Inside a rotary vacuum pump, 2 N·m at 1,450 rpm must pass between two 18 mm shafts that are nearly, but not perfectly, in line. Their ends stand 4 mm apart inside an 18 mm bore, and each has a slot across it, 4 mm wide and 3.2 mm deep, the two at right angles; the driving shaft also has a 3.8 mm centre hole, 5.2 mm deep from its end. The fitter lowers the second shaft on from above without seeing the joint, everything runs in warm mineral oil, and 6,000 pieces are needed a year.

Slots at right angles suit a floating cross: a tongue on each side of a disc, each free to slide in its slot, so a small offset does not load the bearings.

The disc is 17 mm across, clear of the bore, and 3.4 mm thick, which leaves 0.3 mm to each shaft end. The tongues are 3.94 mm wide for 0.06 mm of play and reach 2.7 mm into the slots. The torque puts about 2,000 / 10.4 = 190 N on each half of a tongue. Over some 15 mm² that is 13 MPa, light for 42CrMo4. Sliding wear matters more, so the piece is nitrided after turning and milling.

A 3.5 mm pilot drops into the driving shaft's hole and keeps the cross central while the next shaft comes down. Its 0.15 mm of room all round still lets the cross slide. The upper tongue has 0.4 mm lead-in chamfers to find its slot.

The model, in CadQuery:

```python
"""Cross coupling."""

import cadquery as cq

CROSS_D = 17
CROSS_WEB = 3.4
TONGUE_W = 3.94
TONGUE_H = 3
TONGUE_LEAD, PILOT_D, PILOT_L = 0.4, 3.5, 2

lower_tongue = cq.Workplane("XY").rect(CROSS_D + 1, TONGUE_W).extrude(-(CROSS_WEB / 2 + TONGUE_H))
upper_tongue = (
    cq.Workplane("XY")
    .rect(TONGUE_W, CROSS_D + 1)
    .extrude(CROSS_WEB / 2 + TONGUE_H)
    .edges("|Y and >Z")
    .chamfer(TONGUE_LEAD)
)
web = cq.Workplane("XY").box(CROSS_D + 1, CROSS_D + 1, CROSS_WEB)
envelope = cq.Workplane("XY").circle(CROSS_D / 2).extrude(10, both=True)
# keeps it centred on the driving shaft while the next one is fitted
pilot = cq.Workplane("XY").circle(PILOT_D / 2).extrude(-(CROSS_WEB / 2 + TONGUE_H + PILOT_L))

result = web.union(lower_tongue).union(upper_tongue).intersect(envelope).union(pilot)
```
